The deck carries a formulation robot's stations and roofs its electrics. Datum: centre; x along, y rearward, mm.

Frame: opening 2220 × 800, end walls 2240 apart, bearers at x −350, 350, 1000 with M5 threads at y 0, ±330.

Motors 57 square pass at x −1000 to −450 by 110, y −290 and −50; also x −248, −36, 176, y −250.

Cable ways, 36 across: (−36,−170) (640,340) (1085,340) (−1085,−340) (−290,8) (75,290) (−725,−193) (−725,47).

Stations' M5 screws, from above: x −945/−505, y −318/−262/−78/−22; −142/70, −290/−210; −65/215, 235/335; 60/160, −75; 390/430, −208; −1084/−956, 260; 871/999, −150. Earth screw from below: (880,360).

Hung manifolds, M5: −1015/−485, 120/160.

Posts, M6 from below: −715/−570/−386/−241/732/877, 195; 45/190, −40; −440/−170, 330; 422/602, 80; 500/560, 300; 541/753, −250.

Vapour and spills drain below, left of x −100, toward a 100 duct. Load: 80 kg on the left field. 20 yearly.

One plate keeps all stations in register, so I mill the whole pattern into a single 10 mm sheet of 6061, 2238 × 810 mm, and anodise it. It overlaps the frame's opening by 9 mm at the ends and 5 mm at front and rear, and leaves 1 mm to each end wall. Anodising insulates, so the earth screw's thread and a 15 mm circle round it on the underside are masked and stay bare metal.

Draught slots free the left field's long edges, so it spans 735 mm and sags about 1.2 mm under 80 kg, which I accept. Ten millimetres gives M5 threads two diameters of depth, so stations screw straight in from above.

Motor windows are 64 mm square with 7 mm corners, 3.5 mm clear all round. Screws into the bearers are counterbored 5.4 mm, so stations can stand over them.

Two slots, 930 × 25 mm, run along the front and rear edges on the left. Less the bearer that crosses under them, they open about 440 cm², over five times the duct's area, so the duct and not the deck limits the draught.

CAD program (FreeCAD, mm):

```python
"""Deck. x and y count from its centre, z from the floor: the underside lies at 745."""

import FreeCAD as App
import Part
from FreeCAD import Vector

BOTH = (-1, 1)
CLEARANCE = {5: 5.5, 6: 6.6}  # ISO 273 medium
COUNTERBORE = {5: 10.2}
SINK = 5.4  # depth of the counterbore


def span(width, middle=0):
    return middle - width / 2, middle + width / 2


def row(count, pitch, middle=0):
    return [middle + (k - (count - 1) / 2) * pitch for k in range(count)]


def grid(xs, ys):
    return [(x, y) for x in xs for y in ys]


def at(places, points):
    """The pattern of points, repeated at each place."""
    return [(x + u, y + v) for x, y in places for u, v in points]


LENGTH, DEPTH = 2320, 900
TUBE = 50
TABLE_TOP = 745
CROSS_RAIL = DEPTH - 2 * TUBE
CROSS_HOLES = row(3, 330)
BEARERS = (-350, 350, 1000)  # under the deck
UPRIGHT_W = 40
INNER_X = LENGTH / 2 - UPRIGHT_W
Y_ENDS = (-330, 270)
DECK_T, DECK_SIZE = 10, (2 * INNER_X - 2, CROSS_RAIL + 10)  # it roofs the electrics
DRAUGHT_X, DRAUGHT_Y = (-1050, -120), (355, 380)  # air and spills go down through these slots
DECK_TOP = TABLE_TOP + DECK_T
DECK_FIX = grid(BEARERS, CROSS_HOLES)
DECK_EARTH_FIX = [(880, 360)]
MANIFOLD_AT = [(-750, y) for y in (120, 160)]
MANIFOLD_FIX = grid(span(530), [0])
BANK_AT = [(-725, y) for y in (-290, -50)]
BANK_X = row(6, 110)
BANK_FIX = grid(span(440), span(56))
REACTOR_AT = (-36, -250)
REACTOR_X = row(3, 212)
REACTOR_FIX = grid(span(212), span(80))
MOTOR_WINDOW = 64
VALVE_BRACKET_AT = (110, -90)
VALVE_BRACKET_FIX = grid(span(100), [15])
PARKED = [("left powder tool", -600), ("middle powder tool", -271), ("paste tool", 847)]
PARKED_Y, STAND_POSTS = 195, (-115, 30)
STANDS = [*[(x, PARKED_Y) for _, x in PARKED], (160, -40)]  # the last is the carried tool's
CONTAINER_AT = (-305, 330)
CONTAINER_POSTS = span(270)
TIP_RACK_AT = (512, 80)
TIP_POSTS = span(180)
GENERATOR_AT = (530, 300)
GENERATOR_POSTS = span(60)
TABLE_AT = (647, -250)
TABLE_POSTS = span(212)
POSTS = {
    "Stand post": at(STANDS, grid(STAND_POSTS, [0])),
    "Container post": at([CONTAINER_AT], grid(CONTAINER_POSTS, [0])),
    "Tip post": at([TIP_RACK_AT], grid(TIP_POSTS, [0])),
    "Generator post": at([GENERATOR_AT], grid(GENERATOR_POSTS, [0])),
    "Table post": at([TABLE_AT], grid(TABLE_POSTS, [0])),
}
POST_FEET = [place for places in POSTS.values() for place in places]
PILLAR = 100
NEEDLE_AT, PROBE_AT = (-975, Y_ENDS[1] - 10), (935, -150)
PILLARS = {"Needle": (NEEDLE_AT[0] - 45, NEEDLE_AT[1]), "Probe": PROBE_AT}
PILLAR_FIX = grid(span(PILLAR + 28), [0])
BIN_AT, BIN_SIZE = (410, -290), (160, 120)
STRIPPER_AT = (BIN_AT[0], BIN_AT[1] + BIN_SIZE[1] / 2 + 2)
STRIPPER_FIX = grid(span(40), [20])
PUMP_AT = (75, 205)
PUMP_BASE_FIX = grid(span(280), (30, 130))
BANK_WAY, PUMP_WAY = (0, 97), (0, 85)
OPEN_WAYS, WAY_D = {"reactors": (-36, -170), "generator": (640, 340), "gantry": (1085, 340), "stop": (-1085, -340), "coolant": (-290, 8)}, 36
DECK_WAYS = [*OPEN_WAYS.values(), *at([PUMP_AT], [PUMP_WAY]), *at(BANK_AT, [BANK_WAY])]


def block(xs, ys, r):
    """A piece as thick as the deck, with its upright edges rounded."""
    box = Part.makeBox(abs(xs[1] - xs[0]), abs(ys[1] - ys[0]), DECK_T, Vector(min(xs), min(ys), TABLE_TOP))
    return box.makeFillet(r, [e for e in box.Edges if e.BoundBox.ZLength > DECK_T / 2])


def drill(d, points, depth=DECK_T):
    """Cutters for holes that go down from the top of the deck."""
    return [Part.makeCylinder(d / 2, depth, Vector(x, y, DECK_TOP - depth)) for x, y in points]


vessels = at(BANK_AT, grid(BANK_X, [0])) + at([REACTOR_AT], grid(REACTOR_X, [0]))
deck = block(span(DECK_SIZE[0]), span(DECK_SIZE[1]), 6)

cuts = [block(DRAUGHT_X, [side * y for y in DRAUGHT_Y], 10) for side in BOTH]
cuts += [block(span(MOTOR_WINDOW, x), span(MOTOR_WINDOW, y), 7) for x, y in vessels]
cuts += drill(WAY_D, DECK_WAYS)

# clearance holes
for points in (DECK_FIX, at(MANIFOLD_AT, MANIFOLD_FIX)):
    cuts += drill(CLEARANCE[5], points)
    cuts += drill(COUNTERBORE[5], points, SINK)
cuts += drill(CLEARANCE[6], POST_FEET)

# tapped holes, M5
for points in (
    at(BANK_AT, BANK_FIX),
    at([REACTOR_AT], REACTOR_FIX),
    at([PUMP_AT], PUMP_BASE_FIX),
    at([VALVE_BRACKET_AT], VALVE_BRACKET_FIX),
    at([STRIPPER_AT], STRIPPER_FIX),
    DECK_EARTH_FIX,
    at(PILLARS.values(), PILLAR_FIX),
):
    cuts += drill(5, points)

result = deck.cut(cuts)
Part.show(result)
```
